Two belt drives in a robot arm use the same 40 mm square servomotor, and one design of mount should serve both, which makes 600 a year. The motor has a 22 mm pilot, 2.5 high, and four M3 threads on a 32 circle at 45°. Take its axis as datum, with x toward the driven axis. In the first drive the driven axis is at x 31.2, and screw heads there turn within radius 13 at the mount's own level; M3 threads lie at x 20.7 and 41.7, y ±20.5. In the second the driven axis is far off, and the threads lie at x 31.2 and 41.7, y ±20.5. The belt pulls 43 N at peak, its middle 12.5 mm from the motor's face, and needs about 2 mm of adjustment.

One flat outline can hold both sets of threads, so this is a laser-cut plate of S235, 3.04 mm thick and zinc plated. An M3 × 8 screw still gets 5 mm of thread in the motor.

Six slots lie at x 20.7, 31.2 and 41.7 on both sides; each drive uses four. They are 3.4 wide and let the plate slide 2.4 mm along x, 1.2 each way, to tension the belt. Four M3 screws at 3 kN and friction 0.15 grip with 1,800 N, so the 43 N can't shift it.

Between its two arms the plate is cut out to a radius of 15 round x 31.2. That clears the turning screw heads by at least 0.8 mm at either end of the slots and leaves a 5 mm bridge beside the motor's pilot hole. The hole is 0.3 mm larger than the pilot, as the belt doesn't need a closer fit.

The part in CadQuery (millimetres):

```python
"""Small motor plate."""

import math
import cadquery as cq


def corners(u, v, centre=(0, 0)):
    return [(centre[0] + a * u, centre[1] + b * v) for a, b in ((-1, -1), (1, -1), (1, 1), (-1, 1))]


MOTOR_PILOT, MOTOR_PCD, MOTOR_M = 22, 32, 3
BELT_4 = (31.2, 90)
SMALL_PLATE_T, EAR_PITCH, EAR_SIDE = 3.04, 10.5, 20.5
SMALL_PLATE_SLOTS = [(BELT_4[0] + k * EAR_PITCH, side * EAR_SIDE) for k in (-1, 0, 1) for side in (-1, 1)]
A4_SLOTS = corners(EAR_PITCH, EAR_SIDE, (BELT_4[0], 0))
SMALL_PLATE = [(0, 0, 20.5), *[(*p, 5.5) for p in A4_SLOTS[:2]], (BELT_4[0], 0, -15), *[(*p, 5.5) for p in A4_SLOTS[2:]]]
SLOT_TRAVEL = 2


def wrap(circles):
    """The arcs (start, middle, end) of an outline that runs anticlockwise round circles, joined by their tangents."""
    ways = [math.atan2(b[1] - a[1], b[0] - a[0]) + math.asin((a[2] - b[2]) / math.dist(a[:2], b[:2])) for a, b in zip(circles, circles[1:] + circles[:1])]
    arcs = []
    for k, (u, v, r) in enumerate(circles):
        sweep = (ways[k] - ways[k - 1]) % math.tau - math.tau * (r < 0)
        turns = [ways[k - 1] + sweep * share for share in (0, 0.5, 1)]
        arcs.append([(u + r * math.sin(t), v - r * math.cos(t)) for t in turns])
    return arcs


def contour(circles):
    arcs = wrap(circles)
    outline = cq.Workplane("XY").moveTo(*arcs[0][0])
    for arc, following in zip(arcs, arcs[1:] + arcs[:1]):
        outline = outline.threePointArc(arc[1], arc[2]).lineTo(*following[0])
    return outline.close()


plate = (
    contour(SMALL_PLATE)
    .moveTo(0, 0)
    .circle(MOTOR_PILOT / 2 + 0.15)
    .polarArray(MOTOR_PCD / 2, 45, 360, 4)
    .circle(MOTOR_M / 2 + 0.25)
    .pushPoints(SMALL_PLATE_SLOTS)  # the belt is tensioned along these
    .slot2D(SLOT_TRAVEL + MOTOR_M + 0.4, MOTOR_M + 0.4)
    .extrude(SMALL_PLATE_T)
)

result = plate
```
